- Closes the service opening in the cast shoulder of a small robot arm, over the drive's circuit board.
- Datum: the joint's axis where it crosses the flat landing; x across, z up, height measured outward from the landing.
- The opening has a round top of 47.5 mm radius about the axis. It runs down 95 mm wide to about z = −60, then narrows to 78 mm at a ledge of the casting at z = −84.
- M2.5 threads, 6.6 mm deep, in the landing at (0, 42.5) and (±42.5, −60).
- Board, leads and ties fill a 52 mm circle on the axis, up to 16 mm high. Two leads run from it down past the ledge into the casting, up to 14 mm high. Leads need some air above them.
- People work beside the arm: no screw head may stand out, and edges must be well rounded.
- Gloss white like the casting, wiped wet. 100 a year.

A freely curved shell at 100 a year doesn't pay for a mould, so it is printed in PA12 powder and painted.

Its height follows from what is inside: 16 mm of electronics, 5 mm of air and a 2 mm wall make 23 mm. The outside carries on the casting's own surface, and its outer edge is rounded with 27 mm, so that edge catches no sleeve. The lower edge stops 0.3 mm short of the ledge, because a printed and painted part varies by that much. Left open, this gap would let wiping water creep in to the board and leads. So white neutral-cure silicone is wiped into the joint all round once the cover is screwed on, and cut when it comes off.

At each thread an 8.2 mm boss stands inside the shell. The screw head bears on 2 mm of solid nylon at the bottom of a 5.2 mm hole, below the surface. Each hole comes out on the steep of the rounded edge, where a plain rim would leave a sharp lip of about 25° on its outer side. So the holes' rims are rounded with 0.5 mm, which lowers each rim's outer side from 7.1 to 5.0 mm above the landing. On a 3 mm seat the 2.5 mm high head would reach 5.5 mm and stand out; on 2 mm it ends at 4.5 mm, 0.5 mm below the rim. An M2.5 × 8 screw has 6 of the 6.6 mm of thread. Three screws are enough to seat the cover on its flat landing without rocking.

The part in build123d (millimetres):

```python
"""Shoulder cover. The origin lies on the joint's axis, 35 mm inside the landing, which is the plane y = -35; outward is -y."""

import functools
import math
from typing import NamedTuple
from build123d import *

UPPER_ARM = 208
COVER_WALL = 2
DRAFT = 0.03
ELBOW_R, NECK_R = 41.5, 37


class Knee(NamedTuple):
    """A link that turns a corner: a column along z that carries a cheek, with a barrel about y."""
    radius: float
    outer: float  # the cheek's outer face
    outer_edge: float
    inner: float  # its inner face
    inner_edge: float
    top: float  # the column's top, below the barrel's axis
    top_edge: float
    ramp: tuple  # where the column swells into the cheek
    blends: tuple  # the cheek's fillets to the column and to the barrel


SHOULDER = Knee(47.5, 58, 27, 15, 10, 75, 20, (-100, -59), (11, 10))
FOREARM_KNEE = Knee(NECK_R, 56, 22, 19, 8, 50, 17, (-76, -32), (7, 2))
WRIST = Knee(NECK_R, 42, 14, 10, 11, 53, 20, (-90, -50), (9, 6))
CRANK_FACES, CRANK_Z, CRANK_SLOPE, CRANK_BENDS, CRANK_EDGE = (-48, -25.5, 26.5, 57), (93, 120), 19, (22, 16), (13, 11)
DOME, DOME_TAIL, DOME_BLENDS = [(31, 0), (21, 47)], 37.5, (32, 28)
SHOULDER_RIBS = [(48, -164, -48, -164), (48, -141, -48, -148), (48, -116, -48, -134), (48, -95, -48, -122), (43, -80, -48, -113), (27, -75, -48, -104),
                 (6, -75, -51, -93), (-10, -73, -55, -81), (-15, -65, -58, -65), (-15, -58, -58, -41), (-14, -53, -58, -11), (-12, -50, -58, 19),
                 (-9, -48, -51, 41), (-5, -48, -33, 48), (0, -48, -14, 48), (6, -48, 1, 48), (13, -48, 13, 48)]
UPPER_ARM_RIBS = [(5, 48, 5, -48), (11, 48, 18, -48), (16, 48, 35, -48), (20, 49, 52, -42), (23, 51, 57, -15), (25, 54, 57, 20), (26, 59, 57, 50),
                  (26, 68, 57, 73), (22, 80, 54, 95), (9, 89, 31, 110), (-10, 96, 8, 118), (-30, 104, -11, 125), (-44, 116, -21, 132), (-48, 133, -25, 142),
                  (-48, 153, -25, 152), (-48, 176, -25, 159), (-48, 205, -23, 163), (-48, 234, -21, 165), (-41, 249, -19, 166), (-27, 250, -16, 166), (-13, 250, -13, 166)]
ELBOW_RIBS = [(-50, 42, -50, -42), (-46, 42, -28, -42), (-43, 42, -3, -42), (-41, 43, 24, -42), (-39, 44, 50, -37), (-38, 46, 67, -17), (-37, 50, 71, 12),
              (-37, 57, 64, 42), (-37, 68, 48, 68), (-37, 86, 38, 88), (-37, 108, 37, 108), (-37, 131, 37, 131)]
FOREARM_RIBS = [(37, -85, -37, -85), (37, -74, -37, -80), (37, -63, -38, -76), (32, -53, -39, -72), (18, -50, -41, -68), (2, -50, -45, -63), (-9, -49, -49, -57),
                (-14, -47, -53, -48), (-15, -42, -56, -32), (-14, -39, -56, -6), (-12, -38, -55, 20), (-9, -37, -42, 35), (-5, -37, -22, 37), (-1, -37, -1, 37)]
WRIST_RIBS = [(37, -124, -37, -124), (37, -106, -37, -112), (37, -89, -37, -101), (37, -73, -37, -92), (32, -59, -38, -85), (19, -53, -39, -78), (3, -53, -41, -70),
              (-7, -52, -42, -61), (-10, -47, -42, -48), (-10, -43, -42, -30), (-9, -40, -42, -6), (-7, -38, -42, 18), (-4, -37, -37, 35), (0, -37, -22, 37),
              (6, -37, -6, 37), (14, -37, 10, 37), (23, -37, 23, 37)]


class Hatch(NamedTuple):
    """Where a cover parts from its link: a plane across y, the side on which the cover lies, its limits in z, and its screws (x, z)."""
    y: float
    side: int
    z: tuple
    screws: list


SHOULDER_HATCH = Hatch(-35, -1, (-84, 56), [(0, 42.5), (-42.5, -60), (42.5, -60)])
COVER_SEAT = 2
COVER_SINK = 5.2
COVER_RIM = 0.5  # the rounding of the screw holes' rims
TO_PLUS_Y = Rot(-90, 0, 0)
TO_MINUS_Y = Rot(90, 0, 0)
CLEARANCE = {2: 2.4, 2.5: 2.9, 3: 3.4, 4: 4.5, 5: 5.5, 6: 6.6}


def turned(outline):
    """A solid of revolution about z from (radius, z) points."""
    return Solid.revolve(Face(Wire.make_polygon([(r, 0, z) for r, z in outline])), 360, Axis.Z)


def rod(d, z0, z1, x=0, y=0):
    return Solid.make_cylinder(d / 2, abs(z1 - z0), Plane((x, y, min(z0, z1))))


def block(x, y, z):
    return Solid.make_box(abs(x[1] - x[0]), abs(y[1] - y[0]), abs(z[1] - z[0]), Plane((min(x), min(y), min(z))))


def cut(*groups):
    """Takes solids, or lists of them, off the part being built, group by group."""
    for group in groups:
        add(group, mode=Mode.SUBTRACT, clean=False)


def flat(p, way, at, draft=DRAFT):
    """A face that looks toward way (y, z), and leans in from the parting plane x = 0 by the draft."""
    ridge = math.hypot(p[0], 3)
    return p[1] * way[0] + p[2] * way[1] - at + draft * (ridge - 3), (draft * p[0] / ridge, *way)


def column(p, radius):
    reach = math.hypot(p[0], p[1]) or 1e-9
    return reach - radius, (p[0] / reach, p[1] / reach, 0)


def ball(p, centre, radius):
    way = (p[0], p[1] - centre[0], p[2] - centre[1])
    reach = math.hypot(*way) or 1e-9
    return reach - radius, tuple(w / reach for w in way)


def outline(p, z0, r0, z1=None, r1=None):
    """The outline seen along y: a circle about z0, or a belt round that and a second one."""
    taper, z = 0, z0
    if z1 is not None:
        taper = (r0 - r1) / (z1 - z0)
        z = min(max(p[2] - abs(p[0]) * taper / math.sqrt(1 - taper * taper), z0), z1)
    reach = math.hypot(p[0], p[2] - z) or 1e-9
    return reach - r0 + taper * (z - z0), (p[0] / reach, 0, (p[2] - z) / reach)


def rounded(one, other, radius):
    """What two forms share, with the edge between them rounded."""
    (a, m), (b, n) = one, other
    c = max(-0.999, min(0.999, m[0] * n[0] + m[1] * n[1] + m[2] * n[2]))
    u, v = a + radius - (b + radius) * c, b + radius - (a + radius) * c
    if u <= 0 or v <= 0:
        return one if a > b else other
    way = [u * i + v * k for i, k in zip(m, n)]
    length = math.hypot(*way) or 1
    return math.sqrt(u * u + v * v + 2 * u * v * c) / (1 - c * c) - radius, tuple(w / length for w in way)


def blended(one, other, radius):
    """Two forms together, with a fillet where they meet."""
    inside_out = lambda form: (-form[0], tuple(-w for w in form[1]))
    return inside_out(rounded(inside_out(one), inside_out(other), radius))


def ease(value, start, end):
    t = min(max((value - start) / (end - start), 0), 1)
    return t * t * (3 - 2 * t)


def knee_form(k, p):
    swell = ease(p[2], *k.ramp)
    back, edge = flat(p, (-1, 0), k.radius + (k.outer - k.radius) * swell, 0), k.radius + (k.outer_edge - k.radius) * swell
    cheek = rounded(rounded(outline(p, -400, k.radius, 0, k.radius), back, edge), flat(p, (1, 0), -k.inner), k.inner_edge)
    post = rounded(column(p, k.radius), flat(p, (0, 1), -k.top), k.top_edge)
    barrel = rounded(outline(p, 0, k.radius), back, edge)
    return blended(blended(cheek, post, k.blends[0]), barrel, k.blends[1])


def upper_arm_form(p):
    far, upper_in, lower_in, near = CRANK_FACES
    s, c = math.sin(math.radians(CRANK_SLOPE)), math.cos(math.radians(CRANK_SLOPE))
    outer_low, outer_high = flat(p, (1, 0), near, 0), flat(p, (-1, 0), -far, 0)
    above = blended(rounded(outer_low, flat(p, (s, c), CRANK_Z[1] * c), CRANK_BENDS[0]), flat(p, (1, 0), upper_in), CRANK_BENDS[1])
    below = blended(rounded(outer_high, flat(p, (-s, -c), -CRANK_Z[0] * c), CRANK_BENDS[0]), flat(p, (-1, 0), -lower_in), CRANK_BENDS[1])
    sides, edge = outline(p, 0, SHOULDER.radius, UPPER_ARM, ELBOW_R), CRANK_EDGE[0] + (CRANK_EDGE[1] - CRANK_EDGE[0]) * ease(p[2], *CRANK_Z)
    band = max(rounded(sides, above, edge), rounded(sides, below, edge))
    band = blended(band, rounded(outline(p, 0, SHOULDER.radius), outer_low, edge), 10)
    return blended(band, rounded(outline(p, UPPER_ARM, ELBOW_R), outer_high, edge), 6)


def elbow_form(p):
    barrel, neck = ball(p, (min(p[1], DOME[0][0]), 0), ELBOW_R), ball(p, (0, max(p[2], 10)), NECK_R)
    (y0, z0), (y1, z1) = DOME
    length = math.dist(*DOME)
    along, across = ((p[1] - y0) * (y1 - y0) + (p[2] - z0) * (z1 - z0)) / length, ((p[1] - y0) * (z1 - z0) - (p[2] - z0) * (y1 - y0)) / length
    t = min(max((along - math.hypot(p[0], across) * (ELBOW_R - DOME_TAIL) / length) / length, 0), 1)
    dome = ball(p, (y0 + (y1 - y0) * t, z0 + (z1 - z0) * t), ELBOW_R + (DOME_TAIL - ELBOW_R) * t)
    return blended(blended(dome, neck, DOME_BLENDS[0]), barrel, DOME_BLENDS[1] * (0.3 + 0.7 * ease(p[1], -35, 0)))


SKINS = {"shoulder": (functools.partial(knee_form, SHOULDER), SHOULDER_RIBS, SHOULDER.radius), "upper arm": (upper_arm_form, UPPER_ARM_RIBS, 45),
         "elbow": (elbow_form, ELBOW_RIBS, 40), "forearm": (functools.partial(knee_form, FOREARM_KNEE), FOREARM_RIBS, NECK_R),
         "wrist": (functools.partial(knee_form, WRIST), WRIST_RIBS, NECK_R)}


def section(form, rib, half_width, wall, spokes=32):
    """Half the outline of a form in the plane of one rib, wall inside its surface."""
    y0, z0, y1, z1 = rib
    middle, side = (0, (y0 + y1) / 2, (z0 + z1) / 2), []
    for i in range(spokes + 1):
        s, c = math.sin(math.pi * i / spokes), math.cos(math.pi * i / spokes)
        spoke = (half_width * s, (y0 - y1) / 2 * c, (z0 - z1) / 2 * c)
        at = lambda t: tuple(m + t * w for m, w in zip(middle, spoke))
        low, high = 0, 0.05
        while form(at(high))[0] < -wall:
            low, high = high, high + 0.05
        for _ in range(12):
            t = (low + high) / 2
            low, high = (t, high) if form(at(t))[0] < -wall else (low, t)
        side.append(at(low))
    lead, tail = math.dist(side[0], side[1]), math.dist(side[-1], side[-2])
    return Edge.make_spline(side, [(lead, 0, 0), (-tail, 0, 0)], parameters=list(range(spokes + 1)), scale=False)


@functools.cache
def skin(link, wall=0):
    """A link's outer body or, with a wall, the room inside it."""
    form, ribs, half_width = SKINS[link]
    rows = [[2 * u - v for u, v in zip(*ribs[:2])], *ribs, [2 * v - u for u, v in zip(*ribs[-2:])]]
    weights = [((1 - t) ** 3, 4 - 6 * t * t + 3 * t ** 3, 1 + 3 * t * (1 + t - t * t), t ** 3) for t in (0, 1 / 3, 2 / 3)]
    ribs = [[sum(w * v for w, v in zip(weight, values)) / 6 for values in zip(*rows[i:i + 4])] for i in range(len(ribs) - 1) for weight in weights] + ribs[-1:]
    sections = [section(form, rib, half_width, wall) for rib in ribs]
    half = Shell.make_loft([Wire([edge]) for edge in sections]).face()
    ends = [Face(Wire([edge, edge.mirror(Plane.YZ)])) for edge in (sections[0], sections[-1])]
    return Solid(Shell([half, half.mirror(Plane.YZ), *ends])).fix()


def hatch_room(h, stock=0, play=0):
    """All that lies on the cover's side of a hatch."""
    return block((-60, 60), (h.y + h.side * stock, h.y + h.side * 60), (h.z[0] + stock + play, h.z[1] - stock - play))


def hatch_places(h):
    """The screws' places on the parting; z points out through the cover."""
    return [Pos(x, h.y, z) * (TO_PLUS_Y if h.side > 0 else TO_MINUS_Y) for x, z in h.screws]


link = "shoulder"
hatch = SHOULDER_HATCH

places = hatch_places(hatch)
with BuildPart() as part:
    add(skin(link) & hatch_room(hatch, play=0.3), clean=False)  # silicone fills the play at the ledge
    cut(skin(link, COVER_WALL).cut(*[at * rod(COVER_SINK + 3, -1, 50) for at in places]))
    cut([at * turned([(0, -1), (CLEARANCE[2.5] / 2, -1), (CLEARANCE[2.5] / 2, COVER_SEAT), (COVER_SINK / 2, COVER_SEAT), (COVER_SINK / 2, 50), (0, 50)]) for at in places])

# The rims are the free curves that run round the screws' axes at the holes' radius
rims = [e for e in part.part.edges().filter_by(GeomType.BSPLINE) if min(math.dist(((e @ 0.5).X, (e @ 0.5).Z), screw) for screw in hatch.screws) < COVER_SINK / 2 + 0.1]
result = part.part.fillet(COVER_RIM, rims)
```
